The rear of a robot needs a removable panel that carries its charging and switching parts and closes the battery's bay. Seen from behind; heights from the floor, sideways from the centre line.

- Hood opening: 392 wide, top at 212. A bumper's top lies at 62.
- Two lugs with M5 threads, 175 to each side, 135 up. Their faces lie 33 inside the hood's rear face.
- Contact block 120 x 76, centred 120 up, on four M5 at 52 and 28 from its middle; its back must stay reachable.
- Main switch (left) and charge socket (right): 98 aside, 120 up, barrels of 40, four M4 on a 42 square. The switch stands out 24.
- Key switch, 22 barrel: 40 right, 181 up.
- Fuse holder behind: two M5, 35 and 105 left, 181 up.
- Plugs behind: 168 to each side, 184 up, two M4 each, 12 above and below.
- Nothing may stand past the hood. IP20.
- 200 a year.

Everything on the panel has to sit behind the hood's face, so it becomes a shallow tray: a flat back on the lugs, and four rims that reach out to the hood.

It is 3 mm DC01, laser-cut with all its holes, then folded on four sides. The back's outer face lies 30 inside the hood's face, so the switch, 24 high, stays 6 within. At 388 wide and from 66 to 210 up, the panel has 2 to the opening at the sides and top, and 4 over the bumper. It can be pulled straight out.

The rims also stiffen a sheet that is much cut away. They stop 7 short of each corner, which leaves the bends free; the gaps are too small for a test finger of 12, so IP20 doesn't need welded corners.

A window of 84 x 52 behind the contact block leaves its terminals open and a land for its four screws. Two 5.5 holes over the lugs take the only screws to undo.

The part in build123d (millimetres):

```python
"""Charge panel. A shallow tray that fills the hood's opening; with its two screws out it pulls right off, with the fuse on it dead, and opens the way to the battery.

X points forward from the robot's middle, so the hood's rear face is x = -596; Y points left from the centre line, and Z up from the floor.
"""

from build123d import *

BODY_L = 1192
END_X = BODY_L / 2
STOP_HOLE_D = 22.3
BAY_W, BAY_TOP, DOCK_Z = 392, 212, 120  # the battery comes out through this opening in the rear
PLATE_T = 5
WEB_Y = 145
GEAR_HOLE_Y = 35
LUG_HOLE = 25
PANEL_T = 3
PANEL_BEND_R = 3
BATTERY_Z = 66
PANEL_X, PANEL_GAP, PANEL_SCREW_Z, PANEL_ROW, FUSE_Y, RELEASE_Y = 566, 2, 135, 181, 70, -40
DRAWER_HOLE = 12
RECEPTACLE = (36, 50, 28)
DRAWER_Z = 184
DRAWER_Y = WEB_Y + PLATE_T + RECEPTACLE[0] / 2
FITTING_Y, FITTING_HOLE_D, FITTING_PITCH = 98, 41, 42
BLOCK_SCREW = (52, 28)
BLOCK_WINDOW = (84, 52)
CLEAR = {3: 3.4, 4: 4.5, 5: 5.5, 6: 6.6, 8: 9, 10: 11, 12: 13.5}


def corners(x, y, at=(0, 0)):
    return [(at[0] + i * x, at[1] + j * y) for i, j in ((1, 1), (1, -1), (-1, -1), (-1, 1))]


def folded(points, t, r, plane):
    """The section of a sheet whose middle runs through the points, with bends of inside radius r."""
    with BuildSketch(plane) as sketch:
        with BuildLine() as middle:
            FilletPolyline(*points, radius=r + t / 2)
        with BuildLine(mode=Mode.PRIVATE) as edge:
            sides = [middle.wire().offset_2d(t / 2, side=side, closed=False) for side in (Side.LEFT, Side.RIGHT)]
            add(sides)
            for end in (0, 1):
                Line(*(min((s @ 0, s @ 1), key=lambda p: (p - Vector(points[-end])).length) for s in sides))
        add(Face(Wire(edge.edges())))
    return sketch.sketch


FITTING_HOLES = corners(FITTING_PITCH / 2, FITTING_PITCH / 2)
FITTING_SCREWS = [(s * FITTING_Y + x, y) for s in (1, -1) for x, y in FITTING_HOLES]
PANEL_FACE = Plane((-PANEL_X, 0, DOCK_Z), x_dir=(0, -1, 0), z_dir=(-1, 0, 0))
PANEL_SCREWS = [(s * (WEB_Y + PLATE_T + LUG_HOLE), PANEL_SCREW_Z - DOCK_Z) for s in (1, -1)]
FUSE_SCREWS = [(s * GEAR_HOLE_Y - FUSE_Y, PANEL_ROW - DOCK_Z) for s in (1, -1)]
RELEASE_AT = (-RELEASE_Y, PANEL_ROW - DOCK_Z)
DRAWER_SCREWS = corners(DRAWER_Y, DRAWER_HOLE, (0, DRAWER_Z - DOCK_Z))

y, low, high = BAY_W / 2 - PANEL_GAP, BATTERY_Z, BAY_TOP - PANEL_GAP
x, half, relief = PANEL_T / 2 - PANEL_X, PANEL_T / 2, PANEL_T + PANEL_BEND_R + 1
with BuildPart() as panel:
    extrude(folded([(-END_X, low + half), (x, low + half), (x, high - half), (-END_X, high - half)], PANEL_T, PANEL_BEND_R, Plane.XZ), y - relief, both=True)
    sides = folded([(-END_X, half - y), (x, half - y), (x, y - half), (-END_X, y - half)], PANEL_T, PANEL_BEND_R, Plane.XY.offset(low + relief))
    extrude(sides, high - low - 2 * relief, dir=(0, 0, 1))
    with BuildSketch(PANEL_FACE):
        RectangleRounded(*BLOCK_WINDOW, 5)
        for points, d in (([(FITTING_Y, 0), (-FITTING_Y, 0)], FITTING_HOLE_D), (FITTING_SCREWS + DRAWER_SCREWS, CLEAR[4]), ([RELEASE_AT], STOP_HOLE_D),
                          (corners(*BLOCK_SCREW) + PANEL_SCREWS + FUSE_SCREWS, CLEAR[5])):
            with Locations(*points):
                Circle(d / 2)
    extrude(amount=-PANEL_T, mode=Mode.SUBTRACT)

result = panel.part
```
